This is the body of a servo motor, 116 mm long. Measure from its front end and the axis; left and right are as seen from the rear.

- Stator: 56.1 across (+0.05, -0.03), enters from the rear, lies from 14 to 94 and reacts 5.73 N m up to 105 °C. A 2 mm dowel on top, at 91.4, sets its angle.
- Ends: spigots for bores of 55 (front) and 56 (rear), each 5 long with an O-ring. Four M3 screws at each end, at (17, 26.5) and quarter turns.
- Rear only: four M2.5 screws at (26.1, 15.7) and quarter turns; a 2 mm dowel at (27.8, 11.8).
- Top: M2.5 screws at 98.5, 10 either side; a 3.4 x 10.2 plug passing inward at 105.9, 3.25 to the left; an M3 earth screw at 108, 7.9 to the right.

Stay within 60 square, and let M5 screw heads, 8.5 across on a 70 circle, pass along the corners. We need 30,000 a year.

The section is the same from end to end, so I extrude it in 6063-T6 and saw it. A casting with 1° of draft would lose 2.0 mm a side over 116 mm, and the wall at the flats is only 30 - 28 = 2.0.

Grooves along the corners, with their floor at radius 30.5, clear the M5 heads, which reach in to 30.75. The lobes beside them hold the M3 threads, with 1.5 mm of metal toward the groove and about 2 mm toward the bore and the flat.

The bore is 56 from the rear and steps to 55 at 14, which stops the stator. Its 0.1 mm of interference loses 56 × 12e-6 × 85 = 0.06 when hot, so grip remains at nominal size. The smallest stator in the widest bore starts with 56.07 - 56.0095 = 0.0605 and keeps 0.0605 - 0.0571 = 0.003. Through the 2.0 wall that presses with about 0.2 MPa and, at a friction of 0.15, holds 0.2 × π × 56 × 80 × 0.15 × 28 = 11,800 N mm, twice the 5.73 N m. This needs the bore turned to 56 JS6 after sawing; H7 could leave the stator loose.

The outlet's screws sit 10 off the middle, where the wall is 3.8 thick instead of 2.0, enough for an M2.5 thread. The plug's window is 5.2 x 11.2. Lead-ins at both mouths spare the O-rings.

The part in build123d (millimetres):

```python
"""Housing, built along z from its front end to the rear, with y up.

The _X values and EARTH's first number count from the motor's mounting face, which lies HOUSING_X ahead of that end.
"""

import math
from build123d import *

SIDE = 60
LOBE = 20  # from a middle plane to a groove's wall
GROOVE_R = 30.5  # the groove's floor
EDGE_R, ROOT_R = 2, 1
TIE_OUT, TIE_ACROSS = 26.5, 17  # the screws that join the body
FLANGE_SCREWS = [(-TIE_OUT, TIE_ACROSS), (TIE_ACROSS, TIE_OUT), (TIE_OUT, -TIE_ACROSS), (-TIE_ACROSS, -TIE_OUT)]
COVER_OUT, COVER_ACROSS = 26.1, 15.7  # the cover's screws turn the other way round
COVER_SCREWS = [(COVER_OUT, COVER_ACROSS), (-COVER_ACROSS, COVER_OUT), (-COVER_OUT, -COVER_ACROSS), (COVER_ACROSS, -COVER_OUT)]
PITCH = {2.5: 0.45, 3: 0.5, 5: 0.8}
LEAD = 0.5  # lead-in chamfers
HOUSING_X = 11
HOUSING_L = 116
BORE, FRONT_BORE = 56, 55
TIE_THREAD_L, TIE_DRILL_L = 8.5, 10.5  # M3
SMALL_THREAD_L, SMALL_DRILL_L = 5.5, 7  # M2.5
WINDOW, WINDOW_R = (5.2, 11.2), 1.3  # the power plug passes through the wall
EARTH = (119, 7.9)
DOWEL_D = 2
DOWEL_DRILL = 1.85
STATOR_DOWEL_X = 102.4
REAR_DOWEL = (27.8, 11.8)
DOWEL_SUNK = 4.5
DOWEL_DRILL_L = 5.5
SHEET = 0.5
SHEETS = 160
STACK, STACK_X = SHEET * SHEETS, 25  # stacked to this height within half a sheet, by adding or leaving out sheets
STACK_END = STACK_X + STACK
INSULATOR_H = 6.5
LUG_H = 1.5
BOARD = 1.6
RING_BOARD_X = STACK_END + INSULATOR_H + LUG_H
PHASE_Y = -3.25
PHASE_SOCKET = (4.6, 11.6, 6.5)
PHASE_X = RING_BOARD_X + BOARD + PHASE_SOCKET[0] / 2
POWER_X = 101
POWER_SCREW = (8.5, 10)
HANGING = (Align.CENTER, Align.CENTER, Align.MAX)


def section(points, plane=Plane.XZ):
    """A closed polygon on a plane; on XZ its points are (radius, height) of a turned shape."""
    with BuildSketch(plane) as sketch:
        with BuildLine():
            Polyline(*points, close=True)
        make_face()
    return sketch.sketch


def body_outline(z):
    with BuildSketch(Plane.XY.offset(z)) as sketch:
        Circle(GROOVE_R)
        Rectangle(SIDE, SIDE, mode=Mode.INTERSECT)
        RectangleRounded(SIDE, 2 * LOBE, EDGE_R)
        RectangleRounded(2 * LOBE, SIDE, EDGE_R)
        fillet([v for v in sketch.vertices() if abs(math.hypot(v.X, v.Y) - GROOVE_R) < 0.01], ROOT_R)
    return sketch.sketch


def tapped(d, thread_l, drill_l):
    """A blind tapped hole, down from z = 0."""
    with BuildPart() as hole:
        Cylinder(d / 2, thread_l, align=HANGING)
        Cylinder((d - PITCH[d]) / 2, drill_l, align=HANGING)
    return hole.part


HOUSING_TOP_HOLES = [(POWER_X + POWER_SCREW[0], side * POWER_SCREW[1]) for side in (-1, 1)]

shoulder = STACK_X - HOUSING_X
with BuildPart() as housing:
    extrude(body_outline(0), HOUSING_L)
    # the stator comes from the rear, with its connections last, and stops on the step in the bore
    revolve(section([(0, 0), (FRONT_BORE / 2 + LEAD, 0), (FRONT_BORE / 2, 2 * LEAD), (FRONT_BORE / 2, shoulder), (BORE / 2, shoulder), (BORE / 2, HOUSING_L - 2 * LEAD),
                     (BORE / 2 + LEAD, HOUSING_L), (0, HOUSING_L)]), mode=Mode.SUBTRACT)
    with Locations(*[Location((x, y, 0), (180, 0, 0)) for x, y in FLANGE_SCREWS], *[Location((x, y, HOUSING_L)) for x, y in FLANGE_SCREWS]):
        add(tapped(3, TIE_THREAD_L, TIE_DRILL_L), mode=Mode.SUBTRACT)
    with Locations(*[(x, y, HOUSING_L) for x, y in COVER_SCREWS]):
        add(tapped(2.5, SMALL_THREAD_L, SMALL_DRILL_L), mode=Mode.SUBTRACT)
    with Locations((*REAR_DOWEL, HOUSING_L)):
        Cylinder(DOWEL_D / 2, DOWEL_SUNK, align=HANGING, mode=Mode.SUBTRACT)
        Cylinder(DOWEL_DRILL / 2, DOWEL_DRILL_L, align=HANGING, mode=Mode.SUBTRACT)
    # under the power outlet: its two screws, the earth screw, the stator's dowel and the plug's window
    with BuildSketch(Plane.XZ.offset(-SIDE / 2)):
        for (x, y), d in [(at, 2.5) for at in HOUSING_TOP_HOLES] + [(EARTH, 3), ((STATOR_DOWEL_X, 0), DOWEL_D)]:
            with Locations((y, x - HOUSING_X)):
                Circle(d / 2)
        with Locations((PHASE_Y, PHASE_X - HOUSING_X)):
            RectangleRounded(WINDOW[1], WINDOW[0], WINDOW_R)
    extrude(amount=8, mode=Mode.SUBTRACT)

result = housing.part
```
